- Guards the user's cables through a robot joint, and carries the output's angle to an encoder at the rear.
- z = 0 is the step in the output flange that it stands on. The flange's bore is 13.36 mm H6, 3 mm deep, and is its only fixing.
- From z = 3.7 to 55.7 it runs inside a 14 mm shaft bore that turns at 3,030 rpm; they must not touch.
- Encoder hub: 12.7 mm bore, 7.5 mm long, resting at z = 56.2, level within 0.02 mm. Its two M2 set screws press at z = 61.9, at 0° and 90°.
- Bearing: 12 × 18 × 4 mm, z 67.8 to 71.8. It comes off with the cover by hand.
- The way for cables must be at least 9 mm.
- Loads are bearing drag and cable rub only; indoors; 1,500 a year.

A long thin tube inside a fast shaft needs stiffness more than strength. Steel is about three times as stiff as aluminium, so it is S355, cut from drawn precision tube. The 10.8 mm bore stays as drawn, and only the outside seats are turned, in one chucking with the tailstock.

- The body is 13.4 mm h6. It clears the shaft by 0.3 mm all round and presses into the flange with at least 0.018 mm of interference.
- At z = 56.2 it steps down to 12.67 mm. The shoulder, about 0.37 mm wide, sets the encoder hub's height.
- The bearing seat is 11.98 mm, a sliding fit. It starts 0.6 mm before the bearing, so the inner ring never lands on the step.
- Two flats, 6.1 mm from the axis, take the set screws. Burrs stay below the round, the hub lifts off, and its angle returns. The wall there is still 0.7 mm.

The model, in FreeCAD:

```python
"""Cable tube."""

import math
import FreeCAD as App
import Part
from FreeCAD import Vector

BORE_D = 10.8
RING_Z, RING_H, FLEX_T = 4, 14, 2.5
HOUSING_H, MIDDLE_H, COVER_H = 25.5, 14, 11
FLEX_Z = RING_Z + RING_H
HOUSING_Z = FLEX_Z + FLEX_T
MIDDLE_Z = HOUSING_Z + HOUSING_H
COVER_Z = MIDDLE_Z + MIDDLE_H
TOP_Z = COVER_Z + COVER_H
EDGE = 0.3
BREAK = 0.15
PILOT_PLAY = 0.03
BEARING_SLIP = 0.02
TUBE_BEARING = (12, 18, 4)
BOSS_H = 3
LIP_T = 0.9
RELIEF_H = 0.5
TUBE_BEARING_Z, TUBE_FLOAT = TOP_Z + BOSS_H - LIP_T - RELIEF_H - TUBE_BEARING[2], 0.6
TUBE_D, TUBE_Z, OUTPUT_HUB_SEAT, OUTPUT_HUB_Z = 13.4, 0.8, 12.7, 57
TUBE_FLAT, TUBE_FLAT_Z = 6.1, 61  # under each set screw, measured from the axis
TUBE_TOP = TUBE_BEARING_Z + TUBE_BEARING[2]
SET_SCREW_ANGLES = (0, 90)


def chamfered(corners):
    """A closed half section of (diameter, z) or (diameter, z, chamfer), with its chamfers cut."""
    points = []
    for before, (d, z, *size), after in zip(corners[-1:] + corners, corners, corners[1:] + corners[:1]):
        for other in (before, after) if size else ():
            share = size[0] / math.hypot((other[0] - d) / 2, other[1] - z)
            points.append((d + (other[0] - d) * share, z + (other[1] - z) * share))
        if not size:
            points.append((d, z))
    return points


def half_section(corners):
    points = [Vector(d / 2, 0, z) for d, z in chamfered(corners)]
    return Part.Face(Part.makePolygon(points + points[:1]))


TUBE_SEAT, TUBE_SEAT_Z = TUBE_BEARING[0] - BEARING_SLIP, TUBE_BEARING_Z - TUBE_FLOAT
TUBE = [(d, z - TUBE_Z, *size) for d, z, *size in [
    (BORE_D, TUBE_Z, BREAK), (TUBE_D, TUBE_Z, EDGE), (TUBE_D, OUTPUT_HUB_Z), (OUTPUT_HUB_SEAT - PILOT_PLAY, OUTPUT_HUB_Z), (OUTPUT_HUB_SEAT - PILOT_PLAY, TUBE_SEAT_Z),
    (TUBE_SEAT, TUBE_SEAT_Z), (TUBE_SEAT, TUBE_TOP, EDGE), (BORE_D, TUBE_TOP, BREAK)]]

tube = half_section(TUBE).revolve(Vector(0, 0, 0), Vector(0, 0, 1), 360)
for a in SET_SCREW_ANGLES:
    flat = Part.makeBox(TUBE_D, TUBE_D, TUBE_TOP - TUBE_FLAT_Z,
                        Vector(TUBE_FLAT, -TUBE_D / 2, TUBE_FLAT_Z - TUBE_Z))
    flat.rotate(Vector(0, 0, 0), Vector(0, 0, 1), a)
    tube = tube.cut(flat)

result = tube.removeSplitter()
Part.show(result)
```
